Each finger of a robot's gripper hangs on two parallel links, which keep it pointing forward as it opens. You have the outer one, which is not driven.

Its pivots must be 40 mm apart, exactly like those of the driven link beside it. That link is 9 mm wide, and its pivots lie 13 mm away, square to the hand. Both swing from 30° inward, jaws shut, to 18° outward. They must not touch.

At each end the link sits in an 8.2 mm slot, in the gripper's frame and in the finger, on a 3.96 mm stainless pin.

If the motor stalls on a part, the pad presses with 166 N, 23.5 mm ahead of the finger's pins. With the jaws shut that pushes about 350 N along this link. Two per gripper, 600 a year, dry running.

The link carries only push and pull between two pins, so it is a straight bar with round ends, milled from 6061.

When the jaws are shut, the two links lean 30° and their centre lines close up to 13 × cos 30° = 11.3 mm. At 9 mm wide, like its neighbour, this one keeps 2.3 mm of air.

It is 8 mm thick in an 8.2 mm slot. The slot's sides then steady the finger against tilting, and the long bores spread the load: 350 N on 4 × 8 mm is 11 MPa. Beside each hole 5 × 8 mm of metal remains, at 9 MPa.

The pivot holes are reamed to 4 mm, 0.04 mm over the pins, and turn on them without bushes. Their 40 mm spacing is the size that keeps the finger parallel.

The model, in CadQuery:

```python
"""Outer link."""

import cadquery as cq

FINGER_LINK, FINGER_LINK_W, FINGER_LINK_T = 40, 9, 8
PIN_D = 4

# A link along x with round ends.
link = (
    cq.Workplane("XY")
    .center(FINGER_LINK / 2, 0)
    .slot2D(FINGER_LINK + FINGER_LINK_W, FINGER_LINK_W)
    .extrude(FINGER_LINK_T / 2, both=True)
)

# Holes right through the piece, along z.
link = link.cut(
    cq.Workplane("XY")
    .pushPoints([(0, 0), (FINGER_LINK, 0)])
    .circle(PIN_D / 2)
    .extrude(FINGER_LINK_T, both=True)
)

result = link
```
